A robot keeps its joint positions on three small lithium cells. They sit on a circuit board, 62 × 40 mm, and a technician should be able to draw the board out of the base in one move. Your part closes the opening and carries the board.

From the opening's centre: the window is 66 × 44 mm, with a rebate 4 mm wide and 1 mm deep round it for a foam gasket. M3 threads lie at ±40.5 mm sideways and ±19 mm up, and run right through the 4 mm panel into the base. The board has three 3.2 mm holes, at (−27, 15), (27, 15) and (27, −15), and should hang 8 mm behind the cover's outer face so that its solder joints stay clear. A socket's flange begins 29.6 mm above the centre, and air fittings begin 47 mm to the left.

Water jets may hit the outside, so the board's fixings must not leak. We need 1,000 a year.

Hanging the board on the cover means that four screws free both. A flat plate of S235, laser-cut, 2 mm thick and powder coated, is all it takes.

Its outline is 90 × 58 mm. That covers the gasket and reaches past the screws, yet stays 0.6 mm below the socket's flange and 2 mm from the air fittings. The four 3.4 mm screw holes lie outside the gasket, and the threads behind them open into the base, so water could get in along the screws. They therefore go in with liquid thread lock, which also seals the threads, and get fresh thread lock each time the cover has been off.

For the board there are three 4.2 mm holes. Blind self-clinching standoffs, M3 and 8 mm long, are pressed into them from the outer face. They fill the holes, so no screw passes through to the wet side. Soft mild steel suits this, as the standoff has to bite into the sheet. The holes are drilled to size after cutting, because a clinched fit depends on the diameter.

CAD program (CadQuery, mm):

```python
"""Battery cover."""

import cadquery as cq

BATTERY_HOLES = [(-27, -15), (27, -15), (27, 15)]
BATTERY_COVER = (-45, 45, -29, 29, 5)
BATTERY_SCREWS = [(u, v) for u in (-40.5, 40.5) for v in (-19, 19)]
PLATE = 2
CLEAR = {3: 3.4, 4: 4.5, 5: 5.5, 6: 6.6, 8: 9}


def mirrored(spots):
    return [(u, -v) for u, v in spots]


CLINCH_HOLE = 4.2
u0, u1, v0, v1, r = BATTERY_COVER

result = (
    cq.Workplane("XY")
    .center((u0 + u1) / 2, (v0 + v1) / 2)
    .rect(u1 - u0, v1 - v0)
    .extrude(PLATE)
    .edges("|Z")
    .fillet(r)
    .faces(">Z")
    .workplane(origin=(0, 0, PLATE))
    .pushPoints(BATTERY_SCREWS)
    .hole(CLEAR[3])
    .pushPoints(mirrored(BATTERY_HOLES))
    .hole(CLINCH_HOLE)
)
```
